A circuit board that drives two arm motors, at 4.6 A each, needs a weatherproof home beside a robot's shoulder. The board is 64 x 44 mm, with four M3 holes on 54 x 34 mm, and sheds its heat through a soft pad on its back, 3.5 mm thick before it is squeezed. With plugs and wire bends it needs about 35 mm of depth. Two posts behind the box have M5 threads 13 mm above its foot and 24 mm to each side of its middle. Two looms arrive from behind, low down between the posts, and one from the right; each has a rubber grommet for a 10 mm hole. A flat lid closes the front on 1.5 mm foam, which seals when squeezed by a third. The robot works in rain, and 40 boxes are made each year.

Heat and sealing both favour a solid box: the board's pad presses on the floor, and the walls carry the heat to the air. It is milled from 6061-T6, which at 40 a year needs no die and leaves no welded seams to leak.

The outline is 74 mm wide and 114 mm high with a round top. The board stands upright at 62 mm above the foot, which leaves the lower part for the cables. Floor and walls are 6 mm. That gives the grommets their seat, the board's screws their thread, and five M3 lid screws 1.5 mm of metal on each side.

The cavity is 38 mm deep. Round the rim stands a lip 1.2 mm wide and 1 mm high. The lid stops on it, so the 1.5 mm foam is always squeezed to 1 mm, however hard the screws are driven. The two M5 mounting holes lie inside the box, but they and the board's four M3 holes go right through the floor, where the lid's foam keeps no rain out. So these six screws go in with a thread locker that seals, and the floor is bedded on the posts in flange sealant. Each grommet is filled round its wires.

The model, in CadQuery:

```python
"""Shoulder box, drawn lying on its back: Y is the height above its foot, and Z runs from its back to the lid."""

import cadquery as cq


def corners(dx, dy, x=0, y=0):
    """The four points dx and dy to each side of a centre."""
    return [(x + a * dx, y + b * dy) for a, b in ((1, 1), (-1, 1), (-1, -1), (1, -1))]


CLEAR = {3: 3.4, 4: 4.5, 5: 5.5, 6: 6.6, 8: 9}  # ISO 273 clearance holes
BUSH_HOLE = 10
GASKET_GAP = 1
LIP = 1.2
JOINT_HOLES = corners(27, 17)
BOX_W = 74
BOX_H = 114
BOX_D = 44
BOX_WALL = 6
BOX_BOARD, BOX_INLET, BOX_LOOP, BOX_OUTLET = (0, 62), (9, 14), (-9, 14), (20, 26)
BOX_FEET = [(-24, 13), (24, 13)]
BOX_SCREWS = [(-34, 10), (34, 10), (-34, 70), (34, 70), (0, 111)]


def at(x=0, y=0, z=0, up=(0, 0, 1), along=None):
    """A frame whose Z points up and whose X points along."""
    return cq.Plane((x, y, z), along or ((0, 1, 0) if abs(up[0]) > 0.9 else (1, 0, 0)), up)


def holes(on, points, d, depth):
    """Holes down from a face. Tapped holes are drawn at the thread's diameter."""
    return cq.Workplane(on).pushPoints(points).circle(d / 2).extrude(-depth)


def box_outline(z0, z1, inset=0):
    half = BOX_W / 2 - inset
    shoulder = BOX_H - BOX_W / 2
    body = (
        cq.Workplane("XY", origin=(0, 0, z0))
        .moveTo(-half, inset)
        .lineTo(half, inset)
        .lineTo(half, shoulder)
        .threePointArc((0, BOX_H - inset), (-half, shoulder))
        .close()
        .extrude(z1 - z0)
    )
    if inset:
        body = body.edges("|Z").edges("<Y").fillet(5.5)
    return body


def box_side():
    return at(BOX_W / 2, *BOX_OUTLET, (1, 0, 0))


box = (
    box_outline(0, BOX_D + GASKET_GAP)
    .cut(box_outline(BOX_D, BOX_D + GASKET_GAP, LIP))
    .cut(box_outline(BOX_WALL, BOX_D, BOX_WALL))
    .cut(holes(at(z=BOX_D), BOX_SCREWS, 3, 8))
    .cut(holes(at(*BOX_BOARD, BOX_WALL, along=(0, 1, 0)), JOINT_HOLES, 3, BOX_WALL))
    .cut(holes(at(z=BOX_WALL), [BOX_INLET, BOX_LOOP], BUSH_HOLE, BOX_WALL))
    .cut(holes(box_side(), [(0, 0)], BUSH_HOLE, BOX_WALL))
    .cut(holes(at(z=BOX_WALL), BOX_FEET, CLEAR[5], BOX_WALL))
)

result = box
```
